- This closes the upper neck of a glass condenser that works under vacuum. It is opened by hand, often in gloves.
- Datum: the neck's rim.
- Neck: GL25 thread, 25 mm × 3.5 mm pitch, running 17 mm down from the rim; bore 18 mm.
- Seal: a PTFE disc 24.6 mm across and 0.5 mm thick lies on the rim. On it lies a silicone pad, 23.5 mm across and 2 mm thick, to be squeezed by a fifth and kept central.
- Tightening: about 400 N mm by hand.
- Vacuum draws it down with about 25 N.
- Solvent vapour outside, steam at 121 °C in the autoclave.
- Annual quantity: 800.

Repeated autoclaving at 121 °C and solvent vapour rule out polyethylene and polystyrene. PBT with 30% glass stands both, and a mould with an unscrewing core forms the 3.5 mm pitch thread.

The cap is 31 mm across and 20 mm tall, with a side wall of up to 3 mm and a 2.5 mm top, near enough in thickness to cool evenly. Its thread reaches 15.4 mm below the rim: more than four turns, and still within the neck's 17 mm.

When the pad is squeezed from 2 to 1.6 mm, the ceiling stands 0.5 + 1.6 = 2.1 mm above the rim. A 1.2 mm radius runs round the ceiling. It strengthens the corner and narrows the flat to 22.6 mm, so the 23.5 mm pad centres itself on the radius.

Twenty shallow flutes give a gloved hand its grip. The outside tapers slightly toward the top for draft.

CAD program (FreeCAD, mm):

```python
"""Top cap."""

from math import hypot
import FreeCAD as App
import Part
from FreeCAD import Vector

GL25 = 25
LINER_T = 0.5
PAD_T = 2
SQUEEZED = 0.8 * PAD_T
TOP_FILLET = 1.2


def round_top(solid, z, radius):
    """Fillet the rim of the solid's top face at height z."""
    return solid.makeFillet(radius, [e for e in solid.Edges if e.BoundBox.ZMin > z - 0.01])


def flutes(r0, z0, r1, z1, count, size):
    """Grip flutes along a cone."""
    flute = Part.makeCylinder(size, hypot(r1 - r0, z1 - z0) + 1,
                              Vector(r0 + size / 2, 0, z0), Vector(r1 - r0, 0, z1 - z0))
    return [flute.rotated(Vector(0, 0, 0), Vector(0, 0, 1), i * 360 / count) for i in range(count)]


thread = GL25
d = 31
height = 20
ceiling = LINER_T + SQUEEZED
root = TOP_FILLET

top = ceiling + 2.5
bottom = top - height

body = Part.makeCone(d / 2, d / 2 - 0.03 * height, height, Vector(0, 0, bottom))
body = round_top(body, top, 0.8)

bore = Part.makeCylinder(thread / 2, ceiling - bottom, Vector(0, 0, bottom))
bore = round_top(bore, ceiling, root)

part = body.cut(bore)
part = part.cut(flutes(d / 2 - 0.06, bottom + 2, d / 2 - 0.03 * height, top, 20, 0.9))

result = part
Part.show(result)
```
